At the top of an erhu's neck, a pale band makes the step from the dark wood to a wider ornament.

Sizes are from the centre of the neck's end face:
- Below: the neck's end, an oval of 24 × 29 mm, long axis front to rear.
- Above: a dark disc, an oval of 26 × 32 mm, its centre 1 mm further to the rear.
- Through it: a 6 mm dowel, 2 mm to the front, standing 9 mm out of the neck. The parts above need at least 5.5 mm of that.

It carries only knocks and handling. The edges must meet both neighbours without a step that the hand can feel. We need 3,000 a year.

Ivory-coloured ABS gives the pale band without paint that could chip. The shape is flat and small, so it is routed from 3 mm sheet and needs no mould. Lying with the smaller face up, it shows the cutter its whole edge from one side.

The edge starts at the neck's 24 × 29 mm oval and flares over 1.5 mm to 26 × 32 mm, shifting 1 mm rearward on the way. The other 1.5 mm runs straight, so the wider rim isn't a feather edge that would chip. At 3 mm in all, it leaves 6 mm of dowel for the parts above.

The hole is 6.3 mm, which gives the dowel 0.3 mm of play for glue and lets the ovals be lined up by eye before it sets.

The part in CadQuery (millimetres):

```python
"""Head ring."""

import cadquery as cq

GLUE = 0.3  # play of the head's trims round their dowel
HEAD = [  # y, z, lean, half axes
    (0, 702, 0, 9.5, 12.5), (-0.5, 713, 0, 8.5, 10.5), (-1, 728, 0, 8, 9.5), (1, 744, 12, 8, 9.5),
    (8, 760, 28, 8.5, 10), (19, 772.5, 38, 9.5, 11), (29, 779.5, 40, 10.5, 12.5), (37, 782.5, 40, 12, 14.5)]
RING = 3
RING_RIM = 1.5
RING_OVAL = (13, 16)
RING_DROP = 1
DOWEL_D = 6
DOWEL_RISE = 2

ring = (
    cq.Workplane("XY")
    .ellipse(*HEAD[-1][3:])
    .workplane(offset=RING - RING_RIM)
    .moveTo(0, RING_DROP)
    .ellipse(*RING_OVAL)
    .loft()
)
ring = ring.faces(">Z").wires().toPending().extrude(RING_RIM)
ring = ring.faces(">Z").workplane(origin=(0, -DOWEL_RISE, 0)).hole(DOWEL_D + GLUE)

result = ring
```
